A servo drive has a display and five keys that sleeves and tools must not press. They need a hinged cover through which the digits can be read when it is shut.

Depths are behind the drive's front face, heights above its underside. The key panel lies 3 mm deep, from 132.1 up, and is 48.6 wide; the drive is 52 wide. Keys stand 0.6 out of the panel. A label on it begins at 133.7 and must not be touched. On each side of the panel a 3 mm hinge pin, 1.7 long, stands at depth 10, height 175.5. An 8 mm ring round each pin stands 0.48 out, for friction. A nub 0.4 high, 1.9 across at its foot, sits on each side at depth 5.5, height 137.5, to hold the cover shut. Beside the panel the front is cut back for the cover's cheeks: from depth 3 at 132.1 to 9 at 135.5, and from 9 at 168.5 to 15.15 at 171.5. From there the cut runs up to the drive's top at 180, where its rear edge stops the open cover.

It should open past 110° with one finger and stay there. 20,000 a year.

Reading through it and springing over the pins both suggest polycarbonate: clear when tinted, and tough enough to bend at the cheeks. The cover is moulded, with slides for the eyes in its sides.

It is a shallow tray, 52 mm wide with a 1.5 mm face. The cheeks are about as thick and run back beside the panel. Each has a 3.2 mm eye for the pin in a rounded ear of 4.2 mm radius. The friction rings spread the cheeks by about a quarter of a millimetre, so the cover stays where it is left. It opens to 117°, where the flat top edges of the ears meet the rear edge of the cuts. A 1.5 mm hole in each cheek clicks over the nub.

The inner corner between face and cheek has a 0.5 mm radius, because each cheek must spring out about 1.5 mm to pass its pin, and polycarbonate can crack from a sharp corner. Shut, the radius ends 1 mm in front of the panel.

Shut, the face's inside is 0.9 mm clear of the keys. A small foot at the lower edge, 1.1 mm thick, lands on the panel just below the label, so a push on the cover does not reach the keys near it. A tab 12 mm wide stands 3.2 mm forward for the finger.

The part in FreeCAD (millimetres):

```python
"""Flip cover. Drawn shut, about its hinge."""

import math
import FreeCAD as App
import Part
from FreeCAD import Vector

MOULD_DRAFT = 1
WIDTH = 52
HEIGHT = 180
PANEL_Y = 132
PANEL_W = 48.6
PANEL_BACK = 3
CHEEK_D = 9
CHEEK_FOOT = 3.5
HINGE_BACK = 10
HINGE_Y = 175.5
HINGE_PIN = 3
HINGE_PLAY = 0.2
LID_T, LID_TOP, LID_EAR, LID_PLAY, LID_LEAN, LID_TAB = 1.5, 1.5, 4.2, 0.15, 0.15, (12, 3.2)
LID_FOOT_T = 1.1
LID_ROOT_R = 0.5  # the cheeks spring over the pins, and would crack from a sharp inner corner
DETENT_BACK, DETENT_Y, DETENT_HOLE = 5.5, 137.5, 1.5  # a nub on each side of the front clicks into a hole in the shut cover's cheek


def polar(r, degrees):
    return r * math.cos(math.radians(degrees)), r * math.sin(math.radians(degrees))


def panel(x0, x1, y0, y1, z=0):
    """A closed rectangular wire at height z."""
    return Part.makePolygon([Vector(x0, y0, z), Vector(x1, y0, z), Vector(x1, y1, z), Vector(x0, y1, z), Vector(x0, y0, z)])


def drafted(x0, x1, y0, y1, z, amount):
    """A block from height z, up or down, that narrows by the mould draft."""
    d = abs(amount) * math.tan(math.radians(MOULD_DRAFT))
    return Part.makeLoft([panel(x0, x1, y0, y1, z), panel(x0 + d, x1 - d, y0 + d, y1 - d, z + amount)], True, True)


LID_REACH = math.hypot(HINGE_BACK, LID_TOP)
LID_FLANK = math.degrees(math.atan2(LID_TOP, HINGE_BACK) + math.acos(LID_EAR / LID_REACH))  # where the ear's top edge faces, from straight ahead

half, foot, inner = WIDTH / 2, PANEL_Y + 0.4 - HINGE_Y, PANEL_W / 2 + LID_PLAY
edge, lean = HINGE_BACK - CHEEK_D + 0.3, LID_LEAN

# Side profile, as (z, y), closed by the round of the ear
ear_end = polar(LID_EAR, math.degrees(math.atan2(-6.5, edge)))
corners = [ear_end, (edge, -6.5), (edge, foot + CHEEK_FOOT), (HINGE_BACK - PANEL_BACK, foot), (HINGE_BACK, foot), (HINGE_BACK, LID_TOP), polar(LID_EAR, LID_FLANK)]
points = [Vector(-half, y, z) for z, y in corners]
sides = [Part.makeLine(a, b) for a, b in zip(points, points[1:])]
ear = Part.Arc(points[-1], Vector(-half, 0, -LID_EAR), points[0]).toShape()
lid = Part.Face(Part.Wire(sides + [ear])).extrude(Vector(WIDTH, 0, 0))

long_edges = [
    e for e in lid.Edges
    if abs(e.CenterOfMass.z - HINGE_BACK) < 1e-4 and abs(abs(e.CenterOfMass.x) - half) < 1e-4
]
lid = lid.makeFillet(1, long_edges)

pin_hole = Part.makeCylinder((HINGE_PIN + HINGE_PLAY) / 2, WIDTH + 2, Vector(-half - 1, 0, 0), Vector(1, 0, 0))
detent_hole = Part.makeCylinder(DETENT_HOLE / 2, WIDTH + 2, Vector(-half - 1, DETENT_Y - HINGE_Y, HINGE_BACK - DETENT_BACK), Vector(1, 0, 0))

roof = HINGE_BACK - LID_T
section = [(-inner - lean, -LID_EAR - 1), (inner + lean, -LID_EAR - 1), (inner, roof), (-inner, roof)]
cavity = Part.Face(Part.makePolygon([Vector(x, -HEIGHT, z) for x, z in section + section[:1]])).extrude(Vector(0, 2 * HEIGHT, 0))
roots = [
    e for e in cavity.Edges
    if abs(e.CenterOfMass.z - roof) < 1e-4 and abs(e.CenterOfMass.y) < 1e-4
]
cavity = cavity.makeFillet(LID_ROOT_R, roots)
lid = lid.cut(pin_hole).cut(detent_hole).cut(cavity)

# Finger tab, and the foot that stops on the panel below the label and keeps the cover off the keys
finger_tab = drafted(-LID_TAB[0] / 2, LID_TAB[0] / 2, foot, foot + LID_T, HINGE_BACK, LID_TAB[1])
stop = drafted(-LID_TAB[0] / 2, LID_TAB[0] / 2, foot, foot + LID_FOOT_T, roof, LID_T - PANEL_BACK)

result = lid.fuse(finger_tab).fuse(stop).removeSplitter()
Part.show(result)
```
